The striking weight of a soil probe slides in a greased tube of 32 mm bore and hits an 18 mm anvil on a rod of about 160 g in all. Heights are from its striking face when raised. It falls 12 mm in all, meeting the raised anvil after 10 mm and following it for the last 2 mm, driven by a spring of 29 mm outside and 25.4 mm inside diameter that presses with 35 N raised and 21 N fallen; the spring's lower end sits at 46 mm. A fixed sleeve, 24.4 mm across, reaches down to 20 mm and a 16 mm stem head to 17 mm. A 4 mm cross pin at 40 mm, pointing inward to 7.6 mm from the axis, lifts the part. It strikes 60 times a minute, and the air must not slow it. One is required yearly.

Over the 10 mm to the anvil the spring's force drops from 35 N to 23 N, so it gives 29 N × 10 mm = 0.29 J, and the weight adds 0.02 J. To pass most of that on in one blow, the striker should weigh about as much as the rod's 160 g. A cup of alloy steel 42CrMo4, 31.7 mm across and 46 mm long, weighs 163 g.

The cup's bore is 25 mm, so it slides over the 24.4 mm sleeve, and the spring seats on its rim. The floor is 16 mm thick, 1 mm short of the stem head, which puts the mass right behind the striking face. An 8 mm hole through the floor lets the air pass.

The pin is pressed into a reamed 3.98 mm hole in the wall at 40 mm. Only the striking face is hardened; the wall round the pin stays tough. All other faces are turned and drilled from one side or the other, with 0.8 mm chamfers on the outer edges.

CAD program (build123d, mm):

```python
"""Hammer."""

from collections import namedtuple
from build123d import *

PITCH = {2.5: 0.45, 3: 0.5, 4: 0.7, 5: 0.8, 6: 1.0}
PIN_SEAT = 3.98
HAMMER_D = 31.7
HAMMER_L = 46
HAMMER_BORE = 25
HAMMER_FLOOR = 16
HAMMER_VENT = 8
HAMMER_PIN_Z = 40
UP = (0, 0, 1)
DOWN = (0, 0, -1)
FRONT = (0, -1, 0)
ON = (Align.CENTER, Align.CENTER, Align.MIN)
Holes = namedtuple("Holes", "kind d depth way spots sink fine", defaults=[0, 0])  # kind: through, flat, blind, pointed, tap, tap through, ream, ream through; sink: diameter of a countersink; fine: pitch of a fine thread


def pitch_of(holes):
    return holes.fine or PITCH[holes.d]


def pilot_of(holes):
    """Diameter and depth of the drill that goes before a tap or reamer."""
    if holes.kind.startswith("tap"):
        return round(holes.d - pitch_of(holes), 2), holes.depth + 3 * pitch_of(holes)
    return round(holes.d - 0.2, 1), holes.depth + 1


def drill(*tables):
    """Cuts tables of holes into the part that is being built."""
    for holes in tables:
        with Locations(*[Plane(spot, z_dir=holes.way) for spot in holes.spots]):
            Cylinder(holes.d / 2, holes.depth, align=ON, mode=Mode.SUBTRACT)
            if holes.kind in ("tap", "ream"):
                d, depth = pilot_of(holes)
                Cylinder(d / 2, depth, align=ON, mode=Mode.SUBTRACT)
            if holes.sink:
                Cone(holes.sink / 2, 0, holes.sink / 2, align=ON, mode=Mode.SUBTRACT)
            if holes.kind == "pointed":
                with Locations((0, 0, holes.depth)):
                    Cone(holes.d / 2, 0, 0.3 * holes.d, align=ON, mode=Mode.SUBTRACT)


def stepped(z, *steps, edge=0.3, bore=False):
    """(radius, z) along a row of (diameter, end) steps from z, with every outer corner chamfered."""
    way, line = -1 if bore else 1, []
    for k, (d, end) in enumerate(steps):
        r = d / 2
        rises = [not 0 <= j < len(steps) or way * (d - steps[j][0]) > 2.5 * edge for j in (k - 1, k + 1)]
        line += [(r - way * edge, z), (r, z + edge)] if rises[0] else [(r, z)]
        line += [(r, end - edge), (r - way * edge, end)] if rises[1] else [(r, end)]
        z = end
    return line


def section(outside, inside=None):
    """Half section of a round piece, to be revolved about z."""
    with BuildSketch(Plane.XZ) as half:
        Polygon(*outside, *reversed(inside or [(0, outside[0][1]), (0, outside[-1][1])]), align=None)
    return half.sketch


HAMMER_OUTSIDE = stepped(0, (HAMMER_D, HAMMER_L), edge=0.8)
HAMMER_BORES = [Holes("flat", HAMMER_BORE, HAMMER_L - HAMMER_FLOOR, DOWN, [(0, 0, HAMMER_L)]), Holes("through", HAMMER_VENT, HAMMER_FLOOR, UP, [(0, 0, 0)])]
HAMMER_HOLES = [Holes("ream through", PIN_SEAT, 6, FRONT, [(0, HAMMER_D / 2, HAMMER_PIN_Z)])]

with BuildPart() as hammer:
    revolve(section(HAMMER_OUTSIDE), Axis.Z)
    drill(*HAMMER_BORES, *HAMMER_HOLES)

result = hammer.part
```
